We need the piece that ties two neighbouring floor panels of a table game together from underneath, so that the ball rolls over the seam without a step. Datum: a point on the seam line at table height, x across the seam, y outward.

The panels have screw wells at (±12, 0) and (±38, 25). Each well's floor is 1.6 mm thick with a 3.2 mm hole, and its underside is 11.4 mm above the table. Under it is a round socket, 7.0 mm wide at its mouth and 6.5 mm at its floor, 1.5 mm deep. Screws come from above. Both seam walls are notched from y = -6.5 to 30.5, up to 2 mm above the table.

When the game is lifted by one side, this joint carries about 0.7 N m across the seam. Dry rooms; 200,000 a year.

The job is to hold four well floors at one height and to carry bending through a 2 mm slot. A moulded ABS plate with four bosses does both in one piece.

The plate fills the notch: 2 mm thick and 36 mm long at the seam. Its stress there is 700 / (36 × 2² / 6) = 29 MPa, below ABS's yield of about 40 but without much to spare, so I take no length away at the seam. Away from it the outline follows the screws, 34 mm wide at the inner end and 88 mm at the outer.

The bosses are 6.4 mm at the root and taper to 6.2 mm at 11.4 mm height, so they find the sockets by themselves and line up the panels. Each is cored through at 2.3 mm for a 2.9 × 9.5 thread-forming screw, which bites over 7.9 mm. All of it draws straight out of a two-part mould.

CAD program (CadQuery, mm):

```python
"""Seam plate."""

from math import radians, tan
import cadquery as cq

DRAFT = 0.6  # degrees, on the bosses and their cored holes
BIG_PILOT = 2.3
BIG_BOSS = 6.4
PANEL_WALL = 1.6
PITCH_HOLE_FLOOR = 13
PLATE_HOLES = [(12, 180), (38, 205)]
PLATE = 2
PLATE_OUTLINE = [(17, 174), (44, 201), (44, 210)]
PLATE_BOSS_Z = PITCH_HOLE_FLOOR - PANEL_WALL


def both(*places):
    """Each place, and its mirror image across x = 0."""
    return [(side * x, y) for x, y in places for side in (1, -1)]


def whole(half):
    """A symmetric outline from its right half."""
    return [*half, *[(-x, y) for x, y in reversed(half) if x]]


def lean(height, draft=DRAFT):
    return abs(height) * tan(radians(draft))


def post(d, root, tip, draft=DRAFT):
    """A round boss, or the core of a bore: d at height root, with draft toward tip."""
    height = abs(tip - root)
    return cq.Solid.makeCone(
        d / 2,
        d / 2 - lean(height, draft),
        height,
        cq.Vector(0, 0, root),
        cq.Vector(0, 0, 1 if tip > root else -1),
    )


def mouth(d, z, into, size=0.3):
    """The lead-in of a hole that runs from z up (into = 1) or down (-1)."""
    return post(d + 2 * size, z, z + into * size, 45)


PLATE_Y = PLATE_HOLES[0][1]

screws = cq.Workplane("XY").pushPoints(both(*[(x, y - PLATE_Y) for x, y in PLATE_HOLES]))

# A cored hole for a thread-forming screw: with draft, and d at half its depth.
wide = BIG_PILOT + lean(PLATE_BOSS_Z)
boss = post(BIG_BOSS, PLATE, PLATE_BOSS_Z)
core = post(wide, PLATE_BOSS_Z, 0)
lead_in = mouth(wide - 0.1, PLATE_BOSS_Z, -1)

plate = (
    cq.Workplane("XY")
    .polyline(whole([(x, y - PLATE_Y) for x, y in PLATE_OUTLINE]))
    .close()
    .extrude(PLATE)
    .edges("|Z")
    .fillet(3)
    .union(screws.eachpoint(lambda loc: boss.moved(loc)))
    .cut(screws.eachpoint(lambda loc: core.moved(loc)))
    .cut(screws.eachpoint(lambda loc: lead_in.moved(loc)))
)

result = plate
```
